Design the upright plate that hangs a robot's tilting head on its right pivot. Points are (d behind the face, h above the screen's middle), mm.

- Pivot (70, 3): flanged ball bearing, 11 outside, 5 wide.
- Stop pin, 5 diameter, fixed to the neck 20 straight below the pivot. The head tilts 30° up, 20° down; the stop lies just beyond. A stall gives 1.3 N m.
- Face frame, d 3–6: slots h 48–58 and −45 to −39.
- Cross ribs, 3 thick, tops leaning forward 10, 20, 30°. The first two drop in from above to (34.9, 54) and (68.9, 54), the third rises from below to (121.4, 30).
- Shelf tabs: d 46–60 and 84–98, h 41–47.
- The screen unit crosses this plane to d 28, h ±36.
- Passing through: USB plug, 11 × 6, at (60, 32.4); antenna lead at (94, 27).
- Antenna, 22 × 12, stuck flat on the outer face at (101, 14).

A hand pushes the head with 50 N. 100 yearly.

All but the stuck-on antenna meets this plate edge-on or passes through it, which suits 3 mm acrylic cut by laser. It is annealed before cementing.

The bearing's seat is reamed to 11.11 mm, because a laser edge is not true enough, and the bearing is bonded in with its flange on the sheet. Below it an arc slot, 5.8 mm wide on 20 mm radius, takes the pin. Its centre line runs 3° past both ends of the travel, and with the pin's play the stop comes at about 4°. A stall presses 1.3 / 0.02 = 65 N on the slot's end, 4 MPa over the pin's 5 × 3 mm. A hand's 50 N at the top of the face, 100 mm from the pivot, adds 50 × 100 / 20 = 250 N. Together that is 315 N or 21 MPa, against the 70 MPa at which acrylic breaks. Between seat and slot 11.5 mm of sheet remain.

The front is cut away to d 31, from h −36.5 to 38, for the screen unit. That leaves an arm above and one below, each with a tab into the face frame. Two rib slots open upward and one downward. The plug gets a 16 × 10 mm window, the antenna lead a 5 mm hole.

CAD program (CadQuery, mm):

```python
"""Right cheek."""

import math
import cadquery as cq

THIN, THICK, PLAY = 3, 6, 0.2  # sheets are measured and sorted to within 0.1
LEAD_IN = 0.6  # on the tips of tabs and the mouths of crossing slots
ROOT_RELIEF = 0.8
PCB = 1.6
SIDES = (1, -1)  # the left flank of a slot, then its right
SPACER = 4
FAN_STEP = 10
TILT_UP = 30
TILT_DOWN = 20
OVERRUN = 3
STOP_R = 20
STOP_SLOT = 5.8
PIVOT_SEAT = 11.11  # 7/16 inch reamer; the bearing is bonded in
PIVOT = (70, 3)
HEAD_FAN = (3, 235)
HEAD_RIBS = (dict(lap=54, slots=-1),
             dict(lap=54, slots=-1),
             dict(lap=30, slots=1))  # slots: open downward (-1) or upward (1)
CHEEK = ((50, 67), (90, 64), (114, 56), (131, 41), (141, 16), (141, -8), (130, -29), (105, -41), (70, -46))
CHEEK_FRONT, CHEEK_TABS, CHEEK_BITE = (65, -47), ((48, 58), (-45, -39)), (31, -36.5, 38)
HEAD_SHELF_H = 41
HEAD_SHELF_TABS = ((46, 60), (84, 98))
MAIN_D = 72
MAIN_H = HEAD_SHELF_H - SPACER
FRAME_BACK = 2 * THIN
USB_ROW = 12
USB_WAY = (16, 10)
ANTENNA_WAY = (94, 27)


def sin(angle):
    return math.sin(math.radians(angle))


def cos(angle):
    return math.cos(math.radians(angle))


def tan(angle):
    return math.tan(math.radians(angle))


def panel(u0, u1, v0, v1, radius=0):
    block = cq.Workplane("XY").center((u0 + u1) / 2, (v0 + v1) / 2).rect(u1 - u0, v1 - v0).extrude(THIN)
    return block.edges("|Z").fillet(radius) if radius else block


def mortise(u0, u1, v0, v1):
    """The opening for a tab of that size."""
    return panel(u0 - PLAY / 2, u1 + PLAY / 2, v0 - PLAY / 2, v1 + PLAY / 2)


def tenon(root, tip, low, high):
    """A tab from root to tip, between low and high, with its tip chamfered."""
    heel = tip - math.copysign(LEAD_IN, tip - root)
    points = [(root, low), (heel, low), (tip, low + LEAD_IN), (tip, high - LEAD_IN), (heel, high), (root, high)]
    return cq.Workplane("XY").polyline(points).close().extrude(THIN)


def crossing_slot(plate, root, heading):
    """A slot for a crossing plate, from its root out through the edge in the direction heading (degrees), with its root relieved and its mouth flared."""
    place = cq.Plane(origin=(*root, 0), xDir=(cos(heading), sin(heading), 0), normal=(0, 0, 1))
    half, wide = (THIN + PLAY) / 2, (THIN + PLAY) / 2 + 3 * LEAD_IN
    mouths = []
    for side in SIDES:
        start, end = [place.toWorldCoords((x, side * half, THIN / 2)) for x in (0, 250)]
        inside = cq.Edge.makeLine(start, end).intersect(plate.val()).Edges()
        mouths.append(min(inside, key=lambda edge: (edge.Center() - start).Length).Length())
    left, right = [[(ROOT_RELIEF, side * half), (mouth - 2 * LEAD_IN, side * half), (mouth + 4 * LEAD_IN, side * wide), (max(mouths) + THIN, side * wide)] for side, mouth in zip(SIDES, mouths)]
    slot = cq.Workplane(place).polyline([*left, *right[::-1]]).close().extrude(THIN)
    relief = cq.Workplane(place).center(ROOT_RELIEF, 0).slot2D(THIN + 2 * ROOT_RELIEF, 2 * ROOT_RELIEF, 90).extrude(THIN)
    return plate.cut(slot).cut(relief)


def fan_at(fan, angle, height):
    """Where the middle of a fanned rib lies at that height."""
    return fan[0] + (fan[1] - height) * tan(angle)


def head_angle(k):
    return (k + 1) * FAN_STEP


def stop_pin_at(tilt, r=STOP_R):
    """Where the stop pin lies in the head when that is tilted up so far."""
    return PIVOT[0] + r * sin(tilt), PIVOT[1] - r * cos(tilt)


def head_rib_slot(plate, k, lap):
    return crossing_slot(plate, (fan_at(HEAD_FAN, head_angle(k), lap), lap), head_angle(k) - 90 * HEAD_RIBS[k]["slots"])


def cheek():
    plate = (
        cq.Workplane("XY")
        .moveTo(FRAME_BACK, CHEEK_FRONT[0])
        .spline([*CHEEK, (FRAME_BACK, CHEEK_FRONT[1])], includeCurrent=True)
        .close()
        .extrude(THIN)
        .cut(panel(-10, CHEEK_BITE[0], *CHEEK_BITE[1:], 5))
    )
    for tab in CHEEK_TABS:
        plate = plate.union(tenon(FRAME_BACK, THIN, *tab))
    for k, rib in enumerate(HEAD_RIBS):
        plate = head_rib_slot(plate, k, rib["lap"])
    for tab in HEAD_SHELF_TABS:
        plate = plate.cut(mortise(*tab, HEAD_SHELF_H, HEAD_SHELF_H + THICK))
    plate = plate.cut(cq.Workplane("XY").center(*ANTENNA_WAY).circle(5 / 2).extrude(THIN))
    usb = (
        cq.Workplane("XY")
        .center(MAIN_D - USB_ROW, MAIN_H - PCB - 3)
        .rect(*USB_WAY)
        .extrude(THIN)
        .edges("|Z")
        .fillet(2)
    )
    return plate.cut(usb)


pivot_seat = cq.Workplane("XY").center(*PIVOT).circle(PIVOT_SEAT / 2).extrude(THIN)

low, high = -TILT_DOWN - OVERRUN, TILT_UP + OVERRUN
inner, outer = STOP_R - STOP_SLOT / 2, STOP_R + STOP_SLOT / 2
stop_slot = (
    cq.Workplane("XY")
    .moveTo(*stop_pin_at(low, outer))
    .threePointArc(stop_pin_at(0, outer), stop_pin_at(high, outer))
    .tangentArcPoint(stop_pin_at(high, inner), relative=False)
    .threePointArc(stop_pin_at(0, inner), stop_pin_at(low, inner))
    .tangentArcPoint(stop_pin_at(low, outer), relative=False)
    .close()
    .extrude(THIN)
)

result = cheek().cut(pivot_seat).cut(stop_slot)
```
